A foot lever on a cart turns 84 degrees, and this finger ends its travel at both sides. It belongs to the lever's steel hub, 25 mm in diameter, whose inner end runs 1.5 mm off a chassis wall. On that wall two M6 cap screws serve as stops. Their heads are 10 mm in diameter and 6 mm high, and they stand 27 mm from the hub's axis, 141.6 degrees apart. A foot that pushes on against the stop, helped by the lift's springs, brings about 16 N m. The place is dry, and 300 are made a year.

The screws' spacing gives the width. Of the 141.6 degrees between them, 84 are travel, which leaves 28.8 degrees at each end. At 27 mm radius that is 13 mm: 5 for the screw's head and 8 for half the finger. So it is 16 mm wide.

I cut it by laser from 4 mm S355. Starting 1.5 mm off the wall, it ends at 5.5 mm, wholly within the 6 mm heads, so it strikes them squarely and can't ride over.

A ring of 33 mm round a 25.3 mm bore slips over the hub and is welded there, then coated with the lever. The finger reaches 34 mm from the axis, 10 mm past the point of contact. That point lies 23.7 mm out, so 16 N m press with 675 N and bend the root at the bore to about 44 MPa.

The model, in CadQuery:

```python
"""Stop finger."""

import cadquery as cq

LEVER_HUB_D = 25
FINGER_L = 34
FINGER_W = 16
FINGER_T = 4


def make_stop_finger():
    finger = (
        cq.Workplane("XY")
        .box(FINGER_L, FINGER_W, FINGER_T, centered=(False, True, False))
        .edges("|Z and >X")
        .fillet(2)
    )
    hub = cq.Workplane("XY").circle(LEVER_HUB_D / 2 + FINGER_T).extrude(FINGER_T)
    bore = cq.Workplane("XY").circle(LEVER_HUB_D / 2 + 0.15).extrude(FINGER_T)
    return finger.union(hub).cut(bore)


result = make_stop_finger()
```
